A robot's hollow ABS head, about 1 kg, sits fixed on its hollow ABS neck, and this piece joins the two; 200 a year. From the neck's rim as datum, the neck is bored to 82.5 mm for 22 mm down and is 88 across outside, the head is bored to 85 for 22 mm up, and two M4 screws enter through the neck 8 mm below the rim, 35 degrees to either side of straight back. On top, 12 mm above the rim, stands a lamp bracket with two M4 screws 15 mm to each side and 20 ahead of the axis; three 4 mm cords pass up the middle, the head's back half must stay removable, and a 45 N push may act on the head 130 mm above the rim.

Both seats are round, so the joint is a turned plug. ABS lets it bond into the head's front half, while the back half closes round it without adhesive.

The lower 16 mm is 82.1 mm across and slides into the neck with 0.4 of play. The upper 12 mm is 84.6 across, for the head. The step between them makes a ledge of about 1 mm that stands on the neck's rim and carries the weight.

The wall and the top plate are both 9 mm thick, to give the M4 threads that length in plastic. A forward push of 45 N makes 5.9 N m, which puts under 80 N on the two rear screws together. A backward push leaves them little lever, so the plug bears on its bore instead: 5.9 N m over 15 mm is about 390 N. A 22 mm hole in the top passes the cords, and a 1 mm chamfer at the foot leads the plug in.

The part in CadQuery (millimetres):

```python
"""Neck spigot. Its foot is at z = 0, so the neck's rim lies at z = 16; the front is -y. Heights in the constants count from the robot's floor."""

import math
import cadquery as cq

NECK_Z = 1322
NECK_SCREW_Z, NECK_SCREW_TURNS = 1314, (55, 125)
NECK_BORE = 82.5
HEAD_BORE = 85
NECK_PLAY = 0.4
SPIGOT_D, COLLAR_D = NECK_BORE - NECK_PLAY, HEAD_BORE - NECK_PLAY  # the collar sits in the head, and stands on the neck's rim
SPIGOT_Z, SPIGOT_WALL, SPIGOT_HOLE = (1306, 1334), 9, 22
FACE_FOOT_SCREWS = (15, -20)


def face_foot_screws():
    return [(side * FACE_FOOT_SCREWS[0], FACE_FOOT_SCREWS[1]) for side in (1, -1)]


r, inner, high, shoulder = SPIGOT_D / 2, SPIGOT_D / 2 - SPIGOT_WALL, SPIGOT_Z[1] - SPIGOT_Z[0], NECK_Z - SPIGOT_Z[0]
part = (
    cq.Workplane("XZ")
    .polyline([(inner, 0), (r - 1, 0), (r, 1), (r, shoulder), (COLLAR_D / 2, shoulder), (COLLAR_D / 2, high),
               (SPIGOT_HOLE / 2, high), (SPIGOT_HOLE / 2, high - SPIGOT_WALL), (inner, high - SPIGOT_WALL)])
    .close()
    .revolve(360, (0, 0), (0, 1))
)
part = part.cut(
    cq.Workplane("XY", origin=(0, 0, high)).pushPoints(face_foot_screws()).circle(4 / 2).extrude(-SPIGOT_WALL)  # M4
)
for turn in NECK_SCREW_TURNS:
    x, y = math.cos(math.radians(turn)), math.sin(math.radians(turn))
    spot = cq.Plane(origin=((r + 1) * x, (r + 1) * y, NECK_SCREW_Z - SPIGOT_Z[0]), xDir=(-y, x, 0), normal=(x, y, 0))
    part = part.cut(cq.Workplane(spot).circle(4 / 2).extrude(-(SPIGOT_WALL + 3)))  # M4

result = part
```
